On a flybar rotor head, this lever adds the pilot's input to the flybar's tilt and passes the sum to one blade. Datum: the lever's pivot axis, at the side face of the flybar carrier; x outward from that face, y along the lever.

- Pivot: a bush of 4.96 mm, 6 mm long, with an 8 mm flange and a screw head outside it.
- Two 4.8 mm control balls at x = 16.2: input at y = 33, output at y = 19. Their seats lie at x = 12.2, and their M2 studs are 5.5 mm long.
- The rotor hub's cheek stands out to x = 5.9 from y = 34.5 on.
- Rods load the output ball with 13 N and the input ball with 8 N, square to the lever.
- It swings constantly in flight, at 1,800 rpm, outdoors.

Four a year are needed.

The pivot sits close to the carrier, while the balls must clear the hub's cheek. The lever is therefore cranked: 5.8 mm thick at the pivot, then stepping outward just past the bush's flange to run 0.5 mm outside the cheek. Printing this in nylon powder costs no more than a flat lever, and 13 N is little for PA12.

Bending is greatest at the output ball: 8 N × 14 mm = 112 N mm, only a few MPa in a section about 8 mm deep.

Threads in nylon would work loose under constant swinging. Each ball's stud passes through a 3.5 mm web to a steel nut in a hexagonal pocket behind. The nut alone is not enough: the nylon web creeps and its grip fades, while the rod's link rubs to and fro about the stud, and a lost ball leaves a blade without control. Each stud is therefore fixed in its nut with medium threadlocker, on clean, dry threads. The lever tapers from 10 mm at the pivot to 7.6 at the end, which still leaves 1.4 mm round the nut's corners.

The pivot hole is reamed to 5 mm after printing, for 0.04 of play on the bush.

The model, in build123d:

```python
"""Mixing lever. Here x = 0 is the middle of the flybar carrier, 6 mm inside the side face that the brief measures from."""

import math
from build123d import *

BALL_UP = 4
NUT_WEB = 3.5
LEVER_END = 7.6
BUSH_D = 5
LEVER_T = 5.8
HUB_X = 11.9
SEESAW = 12
MIXER_IN = 33
MIXER_OUT = 19
CUT, KEEP = Mode.SUBTRACT, Mode.INTERSECT
X, Y, Z = Vector(1, 0, 0), Vector(0, 1, 0), Vector(0, 0, 1)
SIDES = (-1, 1)


def across(axis, level):
    """The sketch plane square to an axis; its coordinates are the other two, in the order x, y, z."""
    return {"X": Plane.YZ.offset(level), "Y": Plane.XZ.offset(-level), "Z": Plane.XY.offset(level)}[axis]


def outline(corners, r=0):
    """A face through corners (u, v) or (u, v, radius)."""
    points, ends = [Vector(*c[:2]) for c in corners], []
    for k, c in enumerate(corners):
        here, a, b = points[k], points[k - 1] - points[k], points[(k + 1) % len(points)] - points[k]
        half = math.radians(a.get_angle(b)) / 2
        back = min((c[2] if len(c) > 2 else r) / math.tan(half), 0.49 * a.length, 0.49 * b.length)
        a, b = a.normalized(), b.normalized()
        ends.append((here + a * back, here + (a + b).normalized() * back * (1 - math.sin(half)) / math.cos(half), here + b * back) if back > 1e-4 else (here,))
    edges = []
    for k, arc in enumerate(ends):
        if len(arc) == 3:
            edges.append(Edge.make_three_point_arc(*arc))
        edges.append(Edge.make_line(arc[-1], ends[(k + 1) % len(ends)][0]))
    return Face(Wire(edges))


def lug(a, da, b, db):
    """A lever's outline: two circles and their tangents."""
    a, b = Vector(*a), Vector(*b)
    way = (b - a).normalized()
    left, right = (way.rotate(Axis.Z, s * math.degrees(math.acos((da - db) / 2 / (b - a).length))) for s in SIDES)
    corners = [a + left * da / 2, b + left * db / 2, b + right * db / 2, a + right * da / 2]
    return Face(Wire([Edge.make_line(*corners[:2]), Edge.make_three_point_arc(corners[1], b + way * db / 2, corners[2]),
                      Edge.make_line(*corners[2:]), Edge.make_three_point_arc(corners[3], a - way * da / 2, corners[0])]))


def hexagon(flats):
    return outline(polar(flats / math.sqrt(3), 6))


def polar(r, count, start=0):
    return [(r * math.cos(t), r * math.sin(t)) for t in (math.radians(start + 360 * k / count) for k in range(count))]


def pad(axis, sketch, start, end, mode=Mode.ADD):
    """Extrudes a sketch, or several, along an axis from start to end."""
    faces = [across(axis, min(start, end)) * f for f in (sketch if isinstance(sketch, list) else [sketch])]
    extrude(faces, abs(end - start), dir={"X": X, "Y": Y, "Z": Z}[axis], mode=mode)


def boss(axis, centres, d, start, end, mode=Mode.ADD):
    pad(axis, [Face(Wire.make_circle(d / 2, Plane((*c, 0)))) for c in (centres if isinstance(centres, list) else [centres])], start, end, mode)


def hole(axis, centres, d, start, end):
    boss(axis, centres, d, start, end, CUT)


def ball_seat(axis, centres, face, back):
    """The hole for a lever's ball, and from the back the pocket for its nut."""
    hole(axis, centres, 2.1, face, back)
    pad(axis, [Pos(*c) * hexagon(4.15) for c in centres], face + math.copysign(NUT_WEB, back - face), back, CUT)


MIXER_BALL_X = HUB_X + 0.5 + LEVER_T + BALL_UP

inner, face = SEESAW / 2 + 0.1, MIXER_BALL_X - BALL_UP
with BuildPart() as lever:
    pad("X", lug((0, 0), 10, (MIXER_IN, 0), LEVER_END), inner, face)
    pad("Z", outline([(inner, -6), (inner + LEVER_T, -6), (inner + LEVER_T, 4.6), (face, 7), (face, 40), (face - LEVER_T, 40), (face - LEVER_T, 15.5), (inner, 11)]), -6, 6, KEEP)
    hole("X", (0, 0), BUSH_D, inner, face)
    ball_seat("X", [(MIXER_IN, 0), (MIXER_OUT, 0)], face, face - LEVER_T)

result = lever.part
```
